Each of a spraying drone's four arms starts with this part, which carries the arm from the hub to a folding joint and leads a bundle of motor cables about 10 mm thick through its middle. All distances run outward from the craft's centre: two hub clamps, each 10 mm wide with a 30 mm bore, are centred at 112 and 165.5 mm; a 3 mm dowel stands up into the arm from below at 112 mm; and the joint's socket, with a 30.1 mm bore, runs from 251 mm to its floor at 281 mm and is glued to the arm, with a 3.2 mm blind rivet from above and another from below at 256 mm. The rotor lifts with up to 116 N at 600 mm, outdoors and in the wet, and 1,200 are needed a year.

Bending peaks at the outer clamp's outer face, 170.5 mm out: 116 N × 0.4295 m = 50 N m. The clamps set the outside at 30 mm. A 1.5 mm wall gives a section modulus of 912 mm³, and so 55 MPa, which is low for 6061-T6. It leaves a 27 mm bore for the cables. The rivet holes lie in the top and bottom of the tube, where bending pulls and presses hardest. There, 116 N × 0.344 m = 40 N m gives 44 MPa, and about three times as much, 130 MPa, at a hole's edge. That is still little over half the yield strength of 240 MPa.

Drawn tube only needs sawing, drilling, deburring and the rounding of one edge. The piece is 177 mm long: it starts at 104 mm, 3 mm inboard of the inner clamp, and ends on the socket's floor. Merely sawn, the inner end would have a sharp inside edge, which could cut the cables' insulation where they bend out of the tube. That edge is therefore rounded to a radius of 0.5 mm.

The dowel's hole is 3.03 mm, a close slip fit, and goes through the lower wall only. The rivets' 3.3 mm holes go through both walls in the same plane. All are drilled in one jig, because the dowel and the rivets together decide whether the folding joint stands upright.

CAD program (CadQuery, mm):

```python
"""Inner tube. z runs outward from its inner end, 104 mm from the craft's centre; x points down."""

import math
import cadquery as cq

FOLD_R = 303
ARM_D = 30
ARM_WALL, ARM_START = 1.5, 104
LEG_X = 117
CLAMP_RS = (112, LEG_X * math.sqrt(2))  # centres of the two hub clamps; the outer one stands over a landing leg, LEG_X from the craft's centre both ways
DOWEL_CLEAR = 3.03
FOLD_ROOT_L = 52
FOLD_SOCKET = 30
RIVET_HOLE = 3.3
ROOT_RIVETS = (-47,)
CABLE_EDGE_R = 0.5  # the cables bend out over the inner end's inside edge

INNER_L = FOLD_R - FOLD_ROOT_L + FOLD_SOCKET - ARM_START
INNER_RIVETS = [FOLD_R + z - ARM_START for z in ROOT_RIVETS]
INNER_DOWEL = CLAMP_RS[0] - ARM_START
d = ARM_D
wall = ARM_WALL
length = INNER_L

part = (
    cq.Workplane("XY")
    .circle(d / 2)
    .circle(d / 2 - wall)
    .extrude(length)
    .faces("<Z")
    .edges(cq.selectors.RadiusNthSelector(0))
    .fillet(CABLE_EDGE_R)
)

rivets = (
    cq.Workplane("YZ")
    .pushPoints([(0, z) for z in INNER_RIVETS])
    .circle(RIVET_HOLE / 2)
    .extrude(ARM_D, both=True)
)
dowel = cq.Workplane("YZ").center(0, INNER_DOWEL).circle(DOWEL_CLEAR / 2).extrude(ARM_D)

result = part.cut(rivets).cut(dowel)
```
